In a small flying toy the battery must not rattle. It lies above a flat table on the battery door, and this part fills the space between them.

Take x along the toy. The table is flat from x = -9.2 to 13.8 and 8.8 mm wide. The battery's underside is 1.0 mm above it, or as little as 0.5 mm when a pack comes out large. That underside is 8 mm wide, with edges rounded at 1.2 mm. From x = 6.9 back, a pull tab lies folded under the battery and must stay free.

The part has to stay on the battery when an owner takes it out. It sees the battery's 7.7 g in flight and about 7.6 N in a 1 m fall, when the door carries the load. We need 200,000 a year.

The gap varies from 0.5 to 1.0 mm, so the filler has to be soft and thicker than the larger gap. I take a 1.5 mm sponge. It is squeezed by a third with a normal battery, and by two thirds with the largest.

The pad is cut from self-adhesive foam strip with a steel-rule die, and its sticky face goes on the battery. It is 14 mm long and 6 mm wide. Placed from x = -7.5 to 6.5, it lies wholly on the table and ends 0.4 mm ahead of the pull tab. The width covers the flat part of the battery's underside, which is 8 - 2 x 1.2 = 5.6 mm. The corners have a radius of 1 mm, so that they don't peel when the battery slides in.

The part in build123d (millimetres):

```python
"""Foam pad, drawn unsqueezed about its own middle, which lies at x = -0.5 on the toy.

z = 0 is the face on the door's table; the top face is the sticky one.
"""

from build123d import *

PAD_SIZE = (14, 6, 1.5)
PAD_CORNER = 1

with BuildPart() as pad:
    with BuildSketch():
        RectangleRounded(*PAD_SIZE[:2], PAD_CORNER)
    extrude(amount=PAD_SIZE[2])

result = pad.part
```
